Each landing leg of our drone is a pair of these plates, 15 mm apart. Work in the leg's own plane: x outward from the aircraft's middle, height from the floor, both in mm.

The plate stands between the lower deck, top face at 52.5, 2 thick and with its outer edge at x = 38, and the arm, underside at 90.5 and 3 thick. Slots for it, 6.1 x 1.7, are centred at x = 29.5 in the deck and 34.5 in the arm. M3 screws into 5 mm spacers join the pair at (40, 59.5) and (99, 11). A 2 mm cross plate enters at (99, 4) with a tab 5 wide. The foot rests on the floor around x = 99. Electronics hang down to height 80 from x = 58 outward, and the payload needs the space inboard below the deck.

A landing puts 95 N upward on each pair. Used outdoors. 16,000 plates a year.

At 16,000 a year a flat plate that nests on a sheet suits the job, so this is 1.5 mm G10, routed. The slots in both neighbours fit that thickness with 0.2 mm of play.

From the deck the inner edge runs down at 45 degrees, which clears the payload. The outer edge falls steeply from the arm and passes well under the electronics. Square shoulders at 52.5 and 90.5 bear on deck and arm; the 5 mm tabs locate the plate and help to hold it against tilting. A 1.1 mm radius relief at the tab roots lets the shoulders seat flat.

Two 13.5 x 7 mm windows save weight. At the upper one the plate is about 21.6 mm deep. Half the landing load gives 47.5 N x 44.5 mm / 113 mm³ = 19 MPa, far below what G10 bears. The foot is a 16 mm flat with rounded ends.

CAD program (CadQuery, mm):

```python
"""Leg plate. Drawn flat: x is the distance from the aircraft's middle, y the height over the floor."""

import math
import cadquery as cq

PLATE_T, ARM_T, LEG_T = 2, 3, 1.5
LOWER_Z, ARM_Z = 50.5, 90.5  # undersides
BAY_Z, DECK_Z = LOWER_Z + PLATE_T, ARM_Z + ARM_T
M3_CLEAR = 3.2
RELIEF_R = 1.1  # router's relief at the root of each tab
TAB_W, TAB_PLAY = 5, 0.2
LEG_IN, LEG_HIP, LEG_SHOULDER = 27, 39, 40.5
LEG_EDGE = [(91.5, 0), (107.5, 0), (111.5, 11), (71, 48)]  # heel, toe, tip, knee
LEG_TAB_DROP, LEG_TOP_TAB = 4.2, 32
LEG_WINDOWS, LEG_WINDOW = [(54.5, 51), (76, 30.5)], (13.5, 7)
LEG_BOLTS = [(40, 59.5), (99, 11)]
SOLE_AT = (99, 4)


def round_corners(plate, corners, radius):
    def at_corner(edge):
        center = edge.Center()
        return any(math.dist((center.x, center.y), c) < 0.01 for c in corners)

    return plate.edges("|Z").filter(at_corner).fillet(radius)


def tab_slot(thickness):
    """Length and width of the round-ended slot for a tab."""
    return TAB_W + thickness - 0.4, thickness + TAB_PLAY


def reliefs(corners):
    """Centres of the cutter's reliefs; a corner is x, y and the two ways in which it opens."""
    step = (RELIEF_R - 0.03) * math.cos(math.radians(45))
    return [(x + dx * step, y + dy * step) for x, y, dx, dy in corners]


low, high = BAY_Z - LEG_TAB_DROP, DECK_Z - 0.3
tab_in, tab_out = LEG_TOP_TAB, LEG_TOP_TAB + TAB_W
leg = (
    cq.Workplane("XY", origin=(0, 0, -LEG_T / 2))
    .polyline([(LEG_IN, low), (LEG_IN + TAB_W, low), (LEG_IN + TAB_W, BAY_Z), (LEG_HIP, BAY_Z), *LEG_EDGE, (LEG_SHOULDER, ARM_Z),
               (tab_out, ARM_Z), (tab_out, high), (tab_in, high), (tab_in, ARM_Z), (LEG_IN, ARM_Z)])
    .close()
    .extrude(LEG_T)
)
leg = round_corners(leg, LEG_EDGE[:2], 1.5)
leg = round_corners(leg, LEG_EDGE[2:], 4)
leg = round_corners(leg, [(LEG_HIP, BAY_Z)], 1.5)
leg = round_corners(leg, [(LEG_IN, low), (LEG_IN + TAB_W, low), (tab_out, high), (tab_in, high)], 0.6)

result = (
    leg
    .pushPoints(reliefs([(LEG_IN + TAB_W, BAY_Z, 1, -1), (tab_out, ARM_Z, 1, 1), (tab_in, ARM_Z, -1, 1)]))
    .circle(RELIEF_R)
    .extrude(LEG_T, combine="cut")
    .pushPoints(LEG_WINDOWS)
    .slot2D(*LEG_WINDOW, angle=-45)
    .extrude(LEG_T, combine="cut")
    .pushPoints([SOLE_AT])
    .slot2D(*tab_slot(PLATE_T))
    .extrude(LEG_T, combine="cut")
    .pushPoints(LEG_BOLTS)
    .circle(M3_CLEAR / 2)
    .extrude(LEG_T, combine="cut")
)
```
